We need the case of a 0.01 mm dial indicator. Datum is where the spindle's axis (y, up) crosses the dial's axis (z, forward).

- Stem below and spindle bush above: 6.03 and 6.015 mm shanks, pressed in, with 8 mm shoulders 26.6 mm from the datum.
- Movement plate: 43.6 mm disc, back at z 6; three M1.6 screws at radius 20, at 60, 180 and 300 degrees. Behind it, a 34 mm bridge.
- Two 20.1 mm wheels at (-3.3, 10.4) and (-3.7, -10.3), z 3.6 to 5.8.
- Spring anchor: 2.02 mm pin at (5, -19.7), shoulder at z 3.4.
- Back cover: 53.6 mm, at z -5; four M2 screws at radius 24.5, 45 degrees off the axes.
- Turning bezel: 50.4 mm bore from z 4.3; two 1 mm pins reach in to radius 24.5 at z 6.1.
- Spring ring, 45 to 50 mm, rests at z 7.6.

A push on the dial puts 2.2 N m on the stem's seat. Oily hands; 2,000 a year.

Nearly everything here is round about one axis, so the case is turned from thick free-cutting steel tube, then milled and satin chromed.

It is 54 mm outside and 44 inside. The 5 mm wall leaves 1.5 mm of metal on each side of the M2 cover screws and gives the stem a 4.6 mm press seat. Two flats, spot faced 8.5 mm wide, let the 8 mm shoulders sit square and take the bending. Both 6 mm seats are reamed in line, because the spindle runs through them.

A web from z 3.4 to 6 carries the movement plate and the anchor. Its 36.5 mm opening clears the bridge, but not the wheels, so two 21.2 mm recesses are milled through it.

In front, a 50.3 mm spigot guides the bezel with 0.1 mm of play. The bezel's pins run in a groove 48.4 mm across, whose front wall holds the bezel on against the spring ring.

The model, in CadQuery:

```python
"""Case."""

from math import cos, radians, sin, sqrt
import cadquery as cq

CASE_D, CASE_BORE, CASE_BACK, CASE_SHOULDER, CASE_FRONT = 54, 44, -5, 4.1, 7.6
WEB_BORE, WEB_BACK, WHEEL_ROOM = 36.5, 3.4, 21.2
SPIGOT_D, TRACK_D, BEZEL_PLAY = 50.4, 48.4, 0.1  # the bezel's seat
DOG_D = 1
SPOT_D, SPOT_AT = 8.5, 26.6  # spot faces that square stem and top bush
BACK_SCREW = 2
BACK_SCREW_R = 24.5
PLATE_SCREW_R = 20
SMALL_SCREW = 1.6
STEM_SEAT = 6
MODULE = 0.3
RACK_TEETH, WHEEL_TEETH, CENTRE_TEETH = 10, 66, 7  # one pointer turn in 0.9996 mm
RACK_LINE = 1.7
SHIFT = 0.45
PLATE_Z = 6
ANCHOR_X = 5
ANCHOR_Y = -19.7
ANCHOR_SEAT = 2
COUNTER_ANGLE = 250
BEZEL_SCREW_Z = 6.1
CENTRES = MODULE * (WHEEL_TEETH + CENTRE_TEETH) / 2
DRIVE_X = -RACK_LINE - MODULE * (RACK_TEETH / 2 + SHIFT)
DRIVE_AT = (DRIVE_X, sqrt(CENTRES**2 - DRIVE_X**2))
COUNTER_AT = (CENTRES * cos(radians(COUNTER_ANGLE)), CENTRES * sin(radians(COUNTER_ANGLE)))


def turned(points):
    """Round about z from the (radius, z) points of its half section."""
    return cq.Workplane("XZ").polyline(points).close().revolve(360, (0, 0, 0), (0, 1, 0))


def stepped(start, *steps, ends=(0.2, 0.2)):
    """Stepped round from start; a step is (diameter, where it ends). ends: chamfers."""
    points, z = [], start
    for d, end in steps:
        points += [(d / 2, z), (d / 2, end)]
        z = end
    (r0, r1), (c0, c1) = (points[0][0], points[-1][0]), ends
    if c0:
        points[:1] = [(r0 - c0, start), (r0, start + c0)]
    if c1:
        points[-1:] = [(r1, z - c1), (r1 - c1, z)]
    return turned([(0, start), *points, (0, z)])


def drilled(d, mouth, depth):
    """Drilled hole with its point, from mouth by depth along z."""
    point = depth + 0.3 * d * (1 if depth > 0 else -1)
    return turned([(0, mouth), (d / 2, mouth), (d / 2, mouth + depth), (0, mouth + point)])


case = stepped(CASE_BACK, (CASE_D, CASE_SHOULDER), (SPIGOT_D - BEZEL_PLAY, BEZEL_SCREW_Z - DOG_D / 2 - BEZEL_PLAY),
               (TRACK_D, BEZEL_SCREW_Z + DOG_D / 2), (SPIGOT_D - BEZEL_PLAY, CASE_FRONT))
case = case.cut(stepped(CASE_BACK, (CASE_BORE, WEB_BACK), (WEB_BORE, PLATE_Z), (CASE_BORE, CASE_FRONT), ends=(0, 0)))

front = cq.Workplane("XY", origin=(0, 0, CASE_FRONT))
case = case.copyWorkplane(front).pushPoints([DRIVE_AT, COUNTER_AT]).hole(WHEEL_ROOM)
case = case.copyWorkplane(front).polarArray(PLATE_SCREW_R, 60, 360, 3).hole(SMALL_SCREW)
case = case.copyWorkplane(front).pushPoints([(ANCHOR_X, ANCHOR_Y)]).hole(ANCHOR_SEAT)

case = case.cut(cq.Workplane("XZ").circle(STEM_SEAT / 2).extrude(CASE_D, both=True))
for side in ("ZX", "XZ"):
    case = case.cut(cq.Workplane(side).workplane(offset=SPOT_AT).circle(SPOT_D / 2).extrude(1))

back_screw = drilled(BACK_SCREW, CASE_BACK, 6).val()
case = case.cut(
    cq.Workplane("XY").polarArray(BACK_SCREW_R, 45, 360, 4).eachpoint(lambda at: back_screw.moved(at))
)

result = case
```
